Each of eight bays in a spacecraft's body is closed by a panel that stiffens the frame, carries the bay's electronics and radiates their heat to space. The datum is its centre, x across and y up.

- Frame posts: M5 threads at x = ±219, y = −190, 0 and 190 mm. Lower edge: M4 threads at x = ±108 and ±138, y = −212.6 mm.
- Opening: 438 mm high, 460 mm wide.
- Electronics inside: M5 threads at x = ±160, y = ±52 and ±156 mm; up to 28 kg, at 6 g.
- Fittings outside, held by M4 screws at (±206, ±170), (±206, 0) and (±23, ±170) mm.
- Cables leave at the upper edge, at x = ±100 mm, each needing 32 × 16 mm.
- Edge shear at launch: 10 N/mm.
- 16 a year.

Heat has to spread sideways and shear has to cross the bay, so one metal plate does both jobs. I take 6.35 mm 6061-T6, 456 × 436 mm. That thickness gives the outside fittings' M4 screws a thread.

Most of the plate needn't be so thick. After laser cutting, thirteen pockets are milled 3.5 mm deep from the inside. They save 400 cm³, or 1.1 kg a plate. The 2.85 mm floor carries 10 N/mm at 3.5 MPa. The 16 mm ribs run along the rows at y = ±52 and ±156 mm, so the electronics bear on full thickness and pass their heat there. The metal round the M4 holes also stays whole.

Two notches in the upper edge let the cables out. Holes are drilled in a jig so that bays interchange. Black anodising makes the outside a good radiator.

CAD program (CadQuery, mm):

```python
"""Bay plate. Shear plate and radiator of one bay; its units bear on the ribs."""

import cadquery as cq

BUS_DEPTH = 457
RING_T = 9.53
BAY_H = BUS_DEPTH - 2 * RING_T
PLATE_W, PLATE_H, PLATE_T, PLATE_POCKET = 456, 436, 6.35, 3.5
PLATE_SCREWS = [(x, y) for x in (-219, 219) for y in (-190, 0, 190)]
CLEAT_T = 12.7
CLEAT_BUTTONS = (-138, -108, 108, 138)
SLOT_PITCH = 104
UNIT_SCREW_X = 160
SLOTS = [SLOT_PITCH * (1.5 - k) for k in range(4)]
PORT_X, PORT_Y, PORT_W = 100, 210, 32  # two cable notches in a bay plate's upper edge
RAIL_SCREW_X, RAIL_SCREW_Y = 206, 170
WALL_SCREW_X = 23
CLEARANCE = {3: 3.4, 4: 4.5, 5: 5.5, 6: 6.6}

UNIT_SCREWS = [(x, y) for x in (-UNIT_SCREW_X, UNIT_SCREW_X) for y in SLOTS]
RAIL_SCREWS = [(x, y) for x in (-RAIL_SCREW_X, RAIL_SCREW_X) for y in (-RAIL_SCREW_Y, RAIL_SCREW_Y)]
WALL_SCREWS = [(x, y) for x in (-WALL_SCREW_X, WALL_SCREW_X) for y in (-RAIL_SCREW_Y, RAIL_SCREW_Y)]
EDGE_SCREWS = [(x, (CLEAT_T - BAY_H) / 2) for x in CLEAT_BUTTONS]
SHELF_SCREWS = [(x, y) for x in (-RAIL_SCREW_X, RAIL_SCREW_X) for y in (0, RAIL_SCREW_Y)]

rib, column = 16, 124

notches = (
    cq.Workplane("XY")
    .pushPoints([(-PORT_X, PLATE_H / 2), (PORT_X, PLATE_H / 2)])
    .rect(PORT_W, 4 * (PLATE_H / 2 - PORT_Y))
    .extrude(PLATE_T)
    .edges("|Z")
    .fillet(4)
)

pockets = (
    cq.Workplane("XY")
    .rarray(column + 6, SLOT_PITCH, 3, 3)
    .rect(column, SLOT_PITCH - rib)
    .extrude(PLATE_POCKET)
    .rarray(2 * (column + 6), 362, 2, 2)
    .rect(column, 34)
    .extrude(PLATE_POCKET)
    .edges("|Z")
    .fillet(8)
)

plate = (
    cq.Workplane("XY")
    .box(PLATE_W, PLATE_H, PLATE_T, centered=(True, True, False))
    .edges("|Z")
    .fillet(4)
    .faces(">Z")
    .workplane(origin=(0, 0, 0))
    .pushPoints(PLATE_SCREWS + UNIT_SCREWS)
    .hole(CLEARANCE[5])
    .pushPoints(list({*RAIL_SCREWS, *WALL_SCREWS, *SHELF_SCREWS}))
    .hole(4)
    .pushPoints(EDGE_SCREWS)
    .hole(CLEARANCE[4])
    .cut(notches)
    .cut(pockets)
)

result = plate
```
